- Joins two planetary stages in a hip drive: three planets of the fast stage drive it, and it turns the slow stage's sun.
- Planet pins: three, 4 mm m6, hardened, 8 long, on a radius of 10.8 mm at 120 degrees. They stand out on the fast side, where the planets are 5 mm wide.
- Slow sun, on the axis: 18 teeth, module 0.6, 20 degrees. Its end is turned down to 11.2 mm over the tips for a length of 3 mm and has a shoulder behind it.
- Torque: 3.3 N m at peak, reversing at each step.
- Free space between the planets of the two stages: 3.5 mm. The ring gear round it measures 31.5 mm over its tooth tips.
- Runs in grease.
- 2,000 a year.

With 3.5 mm between the stages, the carrier can only be a disc. I make it 3 mm thick and 29 mm across, which clears the ring's teeth by 1.25 mm all round.

Each pin takes 3.3 / (3 x 0.0108) = 102 N, about 2.7 mm out from the face. Of the 3 mm of metal, the hole's chamfer and the pin's own 0.4 mm leave only 2.3 mm of grip, so it levers on its hole with around 130 MPa at the edges, reversing at every step. That calls for steel, so the disc is turned from 42CrMo4. The holes are 3.99 mm for a press fit, with a 0.3 mm chamfer on the side where the pins go in.

For the sun I use the teeth it already has. A matching toothed hole is broached through the disc, with 0.04 mm of room over the tips. Eighteen flanks share the torque at about 15 MPa, so no key or weld is needed, and the sun's shoulder sets its depth. The hole's tooth spaces are 0.02 mm wide and the sun's teeth 0.04 mm thin, so the joint has 0.06 mm of play, which would hammer at each reversal. Retaining compound fills it and keeps the sun on its shoulder; it must cure before the grease goes in.

CAD program (build123d, mm):

```python
"""First carrier. Its pins are pressed down to the anvil, flush with its underside."""

import math
from build123d import *

PIN_TIGHT = 0.01
MODULE = 0.6
SUN_TEETH = 18
PRESSURE = 20
ORBIT = MODULE * SUN_TEETH
PLANET_ANGLES = (90, 210, 330)
CARRIER_T = 3
CARRIER_D = 29
PIN_D = 4
STUB_R = 5.6  # the second sun's teeth are turned down to this where they enter the carrier, which stops on the shoulder
BASE = (Align.CENTER, Align.CENTER, Align.MIN)


def sin(angle):
    return math.sin(math.radians(angle))


def cos(angle):
    return math.cos(math.radians(angle))


def tan(angle):
    return math.tan(math.radians(angle))


def polar(radius, angle):
    return radius * cos(angle), radius * sin(angle)


def flank(teeth, radius, thinner):
    """Half the angle that an involute tooth takes up at a radius."""
    pitch = MODULE * teeth / 2
    roll = math.degrees(math.acos(min(pitch * cos(PRESSURE) / radius, 1)))
    return 90 / teeth + math.degrees(tan(PRESSURE) - tan(roll) - thinner / (2 * pitch)) - PRESSURE + roll


def toothed(teeth, root, tip, thinner, first=0.0):
    """The face of a spur wheel, with a tooth at the angle first; with a negative thinner, the hole of an internal wheel."""
    low = max(root, MODULE * teeth / 2 * cos(PRESSURE))
    radii, edges = (low, (low + tip) / 2, tip), []
    for k in range(teeth):
        at = first + 360 * k / teeth
        rise, fall = ([polar(r, at + side * flank(teeth, r, thinner)) for r in radii] for side in (-1, 1))
        half = flank(teeth, low, thinner)
        edges += [Edge.make_three_point_arc(*rise), Edge.make_line(rise[-1], fall[-1]), Edge.make_three_point_arc(*fall[::-1])]
        floor = [polar(root, at + half), polar(root, at + 360 / teeth - half)]
        steps = [fall[0], *floor, polar(low, at + 360 / teeth - half)] if low > root else floor
        edges += [Edge.make_line(p, q) for p, q in zip(steps, steps[1:])]
    return Face(Wire(edges))


PLANET_PLACES = [polar(ORBIT, a) for a in PLANET_ANGLES]
SPLINE_R = MODULE * (SUN_TEETH / 2 - 1)


def spline():
    """The second sun's own teeth key it into the first carrier."""
    return toothed(SUN_TEETH, SPLINE_R, STUB_R + 0.04, -0.02)


def lead_ins(places, d):
    """Chamfers of 0.3 on holes; each place's Z points out of the work."""
    return [place * Solid.make_cone(d / 2 + 0.3, 0, d / 2 + 0.3, Plane.YX) for place in places]


with BuildPart() as carrier:
    Cylinder(CARRIER_D / 2, CARRIER_T, align=BASE)
    extrude(spline(), CARRIER_T, mode=Mode.SUBTRACT)
    with Locations(*PLANET_PLACES):
        Cylinder((PIN_D - PIN_TIGHT) / 2, 3 * CARRIER_T, mode=Mode.SUBTRACT)
    add(lead_ins([Pos(*at, CARRIER_T) for at in PLANET_PLACES], PIN_D), mode=Mode.SUBTRACT)

result = carrier.part
```
